Pressure in our regulator is set by compressing a spring. The part wanted here rides on a screw that turns but doesn't move along its axis, and pushes the spring down.

Count from the underside of the screw's collar. First comes a plain neck, 5.3 mm thick and 1 mm long, then an M6x1 left-hand thread. A fixed stop washer, 9 mm wide, lies 21 mm down. The part must travel 12 mm and stop against the collar and against that washer.

The housing round it is a hexagonal guide of glass-filled nylon, 17.9 to 18.2 mm across flats with corners rounded to about 3.4 mm, which ends 14.5 mm down. The spring is 17.5 mm outside and 11.9 mm inside, and presses with up to 424 N for years. The set pressure must not drift. Grease is allowed. 100,000 a year.

The nut must slide without turning, so its flange is a hexagon, 17.6 mm across flats, in the housing's guide. It covers the spring's whole end, and at 2.5 mm thick it is still inside the guide at the lowest position. A 10.5 mm hub below centres the spring, with 0.7 mm of play all round. The total length of 9 mm leaves 21 − 9 = 12 mm of travel.

The spring bends the flange at the hub: 424 N × 2.1 mm / 34 mm³ = 26 MPa. Under that standing load plastic would creep and the pressure would drift, so it is steel. It has no undercut along the pressing direction, which suits sintering; only the left-hand thread is tapped afterwards.

The top 1.5 mm of the hole is widened to about 7 mm. The thread is 4.9 mm at its crests and couldn't pass the screw's 5.3 mm neck, so without this recess the nut would never reach the collar.

The model, in build123d:

```python
"""Adjusting nut."""

from math import radians, tan
from build123d import *

NUT_AF = 17.6
NUT_HUB = 10.5
NUT_L = 9
NUT_FLANGE = 2.5
SCREW_D = 6
CUT = Mode.SUBTRACT


def slope(degrees):
    return tan(radians(degrees))


def spin(*points, on=Plane.XY, mode=Mode.ADD):
    """Revolves an outline of (radius, height) or (radius, height, corner radius) about the plane's normal."""
    with BuildSketch(Plane.XZ) as outline:
        Polygon(*[p[:2] for p in points], align=None)
        for r, z, corner in (p for p in points if len(p) == 3):
            fillet(outline.vertices().sort_by_distance((r, z, 0))[0], corner)
    add(on.location * Solid.revolve(outline.sketch.face(), 360, Axis.Z), mode=mode)


def rod(d, start, end, draft=0, at=(0, 0), on=Plane.XY, mode=Mode.ADD):
    """A round of diameter d at start, which narrows toward end by its draft."""
    spin((0, start), (d / 2, start), (d / 2 - abs(end - start) * slope(draft), end), (0, end), on=Plane(on.from_local_coords(at), on.x_dir, on.z_dir), mode=mode)


hole = SCREW_D

with BuildPart() as nut:
    with BuildSketch() as flange:
        RegularPolygon(NUT_AF / 2, 6, major_radius=False)
        fillet(flange.vertices(), 3.5)
    extrude(amount=-NUT_FLANGE)
    rod(NUT_HUB, -NUT_FLANGE, -NUT_L)
    spin((0, 0), (3.6, 0), (3.4, -1.5), (hole / 2, -1.5), (hole / 2, -NUT_L), (0, -NUT_L), mode=CUT)

result = nut.part
```
